Closes the upper end of a gripper's air cylinder, where the piston rod comes out. Datum: a shoulder in the housing that faces down; distances go down from it.
- Housing: 19 mm seat from 0 to 4.5 mm, widening to a 20 mm bore at 6 mm. The part enters from below.
- A 0.7 mm air inlet opens in the bore wall at 7 mm and must stay free.
- Rod: 7.97 mm, ground, stroke 10.8 mm. When the rod is down, a slot in it comes to 3.3 mm below the shoulder.
- Lever forks dip 1.3 mm past the shoulder, within 7 mm of the axis.
- The piston's soft bumper, 14 mm across, must stop at 13.5 mm.
- 8 bar from below; up to 170 N sideways from the rod.
- Sliding drag must be low: a weak spring returns the rod.
- One per gripper, 2,000 a year.

Three jobs share one axis: seat, rod guide and rod seal. All are turned in one chucking from 6061-T6, so they run true, and the part is then anodised.

Air pushes the cover toward the shoulder with 0.8 × 233 mm² = 186 N, so a light press of 0.04 mm is enough to hold it and no ring is needed. An O-ring in a 1.2 mm deep groove, squeezed by 20%, seals the seat.

An acetal bush, 8 × 10 × 5 mm, takes the side load at about 4 MPa. It ends 3.5 mm below the shoulder, so the rod's slot stays above it. Under it sits a lip seal, chosen for low drag. The metal itself is bored to 8.3 mm and doesn't touch the rod.

Below the seat the cover narrows to a 16 mm nose. That leaves a 2 mm gallery in front of the air inlet and gives the bumper a flat face. A dish in the top, 1.7 mm deep, clears the forks.

CAD program (CadQuery, mm):

```python
"""Rod cover. Origin on the face of the nose, which the bumper meets. Only bush and seal touch the rod, and its slot stays above both."""

import cadquery as cq

LEAD_IN = 0.3
RAMP_L = 1.5
BORE_D, BORE_TOP, COVER_SEAT_D, COVER_TOP = 20, 41.5, 19, 47.5  # the bore is honed to H8, Ra 0.4
ROD_D = 8
COVER_H, NOSE_D, COVER_PRESS, COVER_BORE, COVER_LAND = 13.5, 16, 0.04, 8.3, 1
DISH_D, DISH_DEPTH = 14.5, 1.7  # room for the forks in the cover's top
BUSH_D = 10
ROD_GROOVE_D = 13
CUP_GROOVE_W = 3
GROOVE_W = 2
GROOVE_DEPTH = 1.2
COVER_Z = COVER_TOP - COVER_H
NOSE_H = BORE_TOP + RAMP_L - COVER_Z


def turned(corners):
    """Revolves the half section (radius, z) about Z."""
    return cq.Workplane("XZ").polyline(corners).close().revolve(360, (0, 0), (0, 1))


def chamfered(z, d, depth, lead=LEAD_IN):
    """The cutter of a hole down from z, with a lead-in at the mouth."""
    return turned([(0, z - depth), (d / 2, z - depth), (d / 2, z - lead), (d / 2 + lead, z), (0, z)])


def groove(inner_d, outer_d, z, width):
    """The cutter of a seal groove, centred on z."""
    return turned([(inner_d / 2, z - width / 2), (outer_d / 2, z - width / 2), (outer_d / 2, z + width / 2), (inner_d / 2, z + width / 2)])


ROD_SEAL_Z = COVER_LAND + CUP_GROOVE_W / 2
BUSH_Z = 2 * COVER_LAND + CUP_GROOVE_W
COVER_SEAL_Z = COVER_H - COVER_LAND - GROOVE_W / 2

r, bore, nose = (COVER_SEAT_D + COVER_PRESS) / 2, COVER_BORE / 2, NOSE_D / 2
floor = COVER_H - DISH_DEPTH
cover = (
    turned([(bore + LEAD_IN, 0), (nose - LEAD_IN, 0), (nose, LEAD_IN), (nose, NOSE_H), (r, NOSE_H), (r, COVER_H - LEAD_IN), (r - LEAD_IN, COVER_H),
            (bore, COVER_H), (bore, LEAD_IN)])
    .cut(chamfered(COVER_H, DISH_D, DISH_DEPTH))
    .cut(chamfered(floor, BUSH_D, floor - BUSH_Z))
    .cut(groove(COVER_SEAT_D - 2 * GROOVE_DEPTH, BORE_D, COVER_SEAL_Z, GROOVE_W))
    .cut(groove(ROD_D, ROD_GROOVE_D, ROD_SEAL_Z, CUP_GROOVE_W))
)

result = cover
```
